- Left half of a webcam's mount on the tilt servo of a robot's head; a mirrored half stands on the right.
- Datum: the tilt axis at the head's middle.
- Servo flange: face 14.5 left of the middle. M2.5 nuts 5 ahead and 15 up, and 35.8 behind, 8.5 up and down. The case's raised middle runs from 12 ahead to 33 behind, and 12.3 up and down.
- Webcam: 94 wide, 24 deep, 29 high. Its underside belongs 22 above the axis, its front face 6 behind it.
- A clamp presses it down and forward, by an M2.5 screw 24 left of the middle and 37 behind the axis.
- Looking up 30°, nothing may touch the pan servo's case, whose top is 32.7 below the axis.
- Five a year.

One sheet part can be both bracket and camera shelf. I cut it from 2 mm aluminium and make a single bend, which suits five a year.

The plate lies on the servo's flange and runs over and behind the raised case, held by three screws. Its top edge is bent outward into a shelf that reaches 36 mm from the head's middle, so the two plates carry the 94 mm webcam over a wide base. The shelf also has the clamp's hole.

A prong stands up to 30 mm at the front. Its rear edge meets the webcam's face up to 6 mm above the shelf and sets its position, while the clamp pushes from behind. The prong runs on to 17 mm ahead of the axis; its tip may show in the picture's lower corner, which must be checked.

The rear heel ends 12.5 mm below the axis with rounded corners. At 30° up that leaves about 1.6 mm above the pan servo's case.

The model, in build123d:

```python
"""Left head plate. Lies on the tilt servo's flange; +x is backward, +y is up, and its shelf for the webcam is bent outward to +z.

x = y = 0 is the tilt axis, and z = 0 is the flange's face, 14.5 left of the head's middle. X, Y and Z in the constants' names,
and the seats in CLAMP_BOLTS, count left, backward and up from the tilt axis at the head's middle."""

from collections import namedtuple
from build123d import *

X, Y, Z = Vector(1, 0, 0), Vector(0, 1, 0), Vector(0, 0, 1)
BOTH = (-1, 1)
Servo = namedtuple("Servo", "name depth body nose body_tail width tail flange flange_t column rows tail_hole socket "
                            "disc disc_t face hub circle screw ratio grams stall speed")
MX28 = Servo("MX-28", 17.75, 12.3, 12, 33, 17.8, 38.6, 14.5, 3.5, 15, (5, -12, -29), (8.5, -35.8), -24,
             22, 3, 20.5, 8, 16, 2, 193, 72, 2.3, 300)
PLAY = 0.3  # least gap between the servo's raised case and the plate
WEBCAM_Y = 6
SHEET = 2
CAMERA_SHELF_Z, CAMERA_SHELF_X, CAMERA_SHELF_Y = 22, 36, (8, 42)
HEAD_PLATE_HEEL = -12.5  # clears the pan servo when the head looks up
PRONG_Y, PRONG_Z = -17, (3, 30)
Bolts = namedtuple("Bolts", "d length seats way nut entry sunk")


def grid(xs, ys, zs):
    return [(x, y, z) for x in xs for y in ys for z in zs]


def pair(half, middle=0):
    return (middle - half, middle + half)


CLAMP_BOLTS = Bolts(2.5, 8, grid(pair(24), [37], [CAMERA_SHELF_Z - SHEET]), -Z, 5, Z, 0)


def discs(d, points=((0, 0),)):
    with BuildSketch() as sketch:
        with Locations(*points):
            Circle(d / 2)
    return sketch.sketch


def outline(points, radius=0):
    """A polygon; a third number at a point is that corner's own radius."""
    turn = sum(a[0] * b[1] - b[0] * a[1] for a, b in zip(points, [*points[1:], points[0]]))
    with BuildSketch() as sketch:
        Polygon(*[p[:2] for p in (points if turn > 0 else points[::-1])], align=None)
        for u, v, *own in points:
            if r := own[0] if own else radius:
                fillet(sketch.vertices().sort_by_distance((u, v, 0))[0], r)
    return sketch.sketch


def pad(axis, span, sketch, mode=Mode.ADD):
    """Extrudes a sketch over a span of an axis. The sketch lies in (y, z) for X, (x, z) for Y and (x, y) for Z."""
    low, high = sorted(span)
    plane = Plane.YZ.offset(low) if axis == X else Plane.XZ.offset(-high) if axis == Y else Plane.XY.offset(low)
    extrude(plane * sketch, amount=high - low, dir=plane.z_dir, mode=mode)


def pocket(axis, span, sketch):
    pad(axis, span, sketch, Mode.SUBTRACT)


def flange_holes(servo, rows=(), tail=False, sides=BOTH):
    """Screw holes of a servo's flange, seen on its face with the tail toward -v."""
    return [(s * servo.column, servo.rows[k]) for s in sides for k in rows] + [(s * servo.tail_hole[0], servo.tail_hole[1]) for s in sides if tail]


HEAD_PLATE_HOLES = [(-MX28.rows[0], MX28.column), *[(-v, u) for u, v in flange_holes(MX28, tail=True)]]

bend, inner, tail = CAMERA_SHELF_Z - 2 * SHEET, MX28.body + PLAY, MX28.body_tail + PLAY
(front, back), out = CAMERA_SHELF_Y, CAMERA_SHELF_X - MX28.flange
with BuildPart() as plate:
    pad(Z, (0, SHEET), outline([(PRONG_Y, PRONG_Z[0], 1), (-inner, PRONG_Z[0], 1), (-inner, inner), (tail, inner), (tail, HEAD_PLATE_HEEL, 2), (back, HEAD_PLATE_HEEL, 2),
                                (back, bend), (front, bend), (front, bend - 1.5, 0.9), (WEBCAM_Y, bend - 1.5, 0.9), (WEBCAM_Y, PRONG_Z[1], 2), (PRONG_Y, PRONG_Z[1], 4)]))
    pad(X, CAMERA_SHELF_Y, outline([(bend, 0), (CAMERA_SHELF_Z, 0, 2 * SHEET - 0.001), (CAMERA_SHELF_Z, out), (CAMERA_SHELF_Z - SHEET, out), (CAMERA_SHELF_Z - SHEET, SHEET, SHEET - 0.001), (bend, SHEET)]))
    pocket(Z, (0, SHEET), discs(2.7, HEAD_PLATE_HOLES))
    pocket(Y, (bend, CAMERA_SHELF_Z), discs(2.7, [(y, x - MX28.flange) for x, y, _ in CLAMP_BOLTS.seats if x > 0]))

result = plate.part
```
